- Turns spray and garnet downward around the jet of a waterjet cutting head.
- Datum: the tip of the mixing tube, which runs 1.5 to 3 mm above the plate. Nothing may hang lower.
- It fits a steel nut from 39.5 to 58 mm up, with three barbs of 23.2 mm over 22 mm roots. Above that, from 59.7 to 63 mm, is a smooth 23.2 mm shank, and the joint between the two must be kept free of slurry.
- The nut's lower end has a 14.8 mm carbide face in the middle. The steel around it needs cover.
- Room: 95 mm across. The whole head is limited to 500 g, of which the rest takes about 370 g.
- Pushed on and pulled off by hand; 3,000 a year.

A guard that stretches over barbs needs no fastener, and rubber springs back when a tipped plate strikes the rim. It is also light: the dome weighs about 35 g, against 80 g in 1 mm stainless sheet. EPDM stands up to water and ageing.

The dome is 83 mm across with an even 3 mm wall, and its rim is level with the tube's tip. The neck's bore is 21.8 to 22.2 mm, so the barbs stretch it 5 to 6%. It reaches 61.5 mm up, where its mouth grips the smooth shank and closes the joint.

An inner lip, about 2 mm thick with a 15 mm hole, stops against the nut's end. It sets the height and covers the steel.

It is compression moulded and parted at the rim. The core forms the dome, and a pin in the cavity forms the neck, whose bore widens upward so that the pin draws out.

The part in FreeCAD (millimetres):

```python
"""Splash guard. Origin: middle of the rim."""

import math

import FreeCAD as App
import Part
from FreeCAD import Vector

TOP_Z = 111.5
BODY_L = 21.5
HEX_L = 16.7
KNURL_L = 9.5
NUT_GAP = 0.8  # travel left for closing the collet
SHANK_L = 4.5
HOLDER_L = 18.5
HOLDER_GAP = 0.5
LIP_D = 15
DOME_D, SKIRT_R, SKIRT_ANGLE, CROWN_R = 83, 50, 24, 34.5
GUARD_NECK_D, GUARD_H, GUARD_BLEND = 28, 61.5, 2.5
GUARD_WALL, GUARD_BORE, GUARD_MOUTH = 3, 21.8, 22.2
NUT_Z = TOP_Z - HEX_L - BODY_L - NUT_GAP
HOLDER_Z = NUT_Z - KNURL_L - SHANK_L - HOLDER_GAP
LIP_Z = HOLDER_Z - HOLDER_L


def polar(centre, radius, angle):
    """The point of the XZ plane at an angle around a centre."""
    a = math.radians(angle)
    return centre + Vector(radius * math.cos(a), 0, radius * math.sin(a))


def arc(centre, radius, start, end):
    """An arc in the XZ plane between two angles."""
    points = [polar(centre, radius, a) for a in (start, (start + end) / 2, end)]
    return Part.Arc(*points).toShape()


skirt_centre = Vector(DOME_D / 2 - SKIRT_R, 0, 0)
crown_centre = polar(skirt_centre, SKIRT_R - CROWN_R, SKIRT_ANGLE)

# Angles on the crown where the neck blend and the lip's hole meet it
blend_angle = math.degrees(math.acos(
    (GUARD_NECK_D / 2 + GUARD_BLEND - crown_centre.x) / (CROWN_R + GUARD_BLEND)))
lip_angle = math.degrees(math.acos((LIP_D / 2 - crown_centre.x) / (CROWN_R - GUARD_WALL)))
blend_centre = polar(crown_centre, CROWN_R + GUARD_BLEND, blend_angle)

# Up the outside of the dome to the neck
edges = [
    arc(skirt_centre, SKIRT_R, 0, SKIRT_ANGLE),
    arc(crown_centre, CROWN_R, SKIRT_ANGLE, blend_angle),
    arc(blend_centre, GUARD_BLEND, blend_angle + 180, 180),
]
# The neck stretches over the guard nut, as far as the lip
edges += Part.makePolygon([
    polar(blend_centre, GUARD_BLEND, 180),
    Vector(GUARD_NECK_D / 2, 0, GUARD_H),
    Vector(GUARD_MOUTH / 2, 0, GUARD_H),
    Vector(GUARD_BORE / 2, 0, LIP_Z),
    Vector(LIP_D / 2, 0, LIP_Z),
    polar(crown_centre, CROWN_R - GUARD_WALL, lip_angle),
]).Edges
# Down the room inside the dome and across the rim
edges += [
    arc(crown_centre, CROWN_R - GUARD_WALL, lip_angle, SKIRT_ANGLE),
    arc(skirt_centre, SKIRT_R - GUARD_WALL, SKIRT_ANGLE, 0),
    Part.makeLine(Vector(DOME_D / 2 - GUARD_WALL, 0, 0), Vector(DOME_D / 2, 0, 0)),
]

section = Part.Face(Part.Wire(edges))
guard = section.revolve(Vector(0, 0, 0), Vector(0, 0, 1), 360)

result = guard
Part.show(result)
```
